A vacuum ejector of 0.45 kg has to stand beside a robot, within reach of a door, and this shelf holds it out from a sill tube. The ejector's base is 120 × 30 mm, with two M5 threads in its underside on the long centre line, 45 mm either side of its middle. That middle lies 70 mm from the sill's vertical inner face, which is 100 mm high, and the ejector points straight away from it. Allow for a tug of 100 N on its hose, which starts 200 mm from the sill. The surroundings are a wiped food area. Two go into each of 40 cells a year.

The shelf is a short cantilever under a light unit, so the tug on the hose sizes it. A flat strip of 6 mm stainless plate, 130 mm long and 40 wide, is welded by one end to the sill. At the root, 100 N × 200 mm = 20 N m gives 83 MPa, well under what 304 bears. A folded bracket in thin sheet would need a bend and leave a corner that holds dirt.

The length leaves 10 mm between the ejector and the sill and ends flush with its far end. The 40 mm width shows 5 mm on each side of the base.

Two 5.5 mm holes, 90 mm apart, take screws from below into the ejector's threads, so it can be changed without disturbing the weld. The outline is laser-cut, the holes are drilled, and the free corners are rounded to 8 mm for hands reaching in.

The part in CadQuery (millimetres):

```python
"""Ejector shelf. From the middle of the ejector; its end at -x lies on the sill."""

import cadquery as cq

TAB_T = 6
EJECTOR = (120, 30, 80)
EJECTOR_PITCH = 90
SHELF = (130, 40)
CLEAR = {3: 3.4, 4: 4.5, 5: 5.5, 6: 6.6, 8: 9, 10: 11, 12: 13.5}

(long, wide), nose = SHELF, EJECTOR[0] / 2

result = (
    cq.Workplane("XY")
    .center(nose - long / 2, 0)
    .rect(long, wide)
    .extrude(TAB_T)
    .edges("|Z and >X")
    .fillet(8)
    .cut(
        cq.Workplane("XY")
        .pushPoints([(s * EJECTOR_PITCH / 2, 0) for s in (-1, 1)])
        .circle(CLEAR[5] / 2)
        .extrude(TAB_T)
    )
)
```
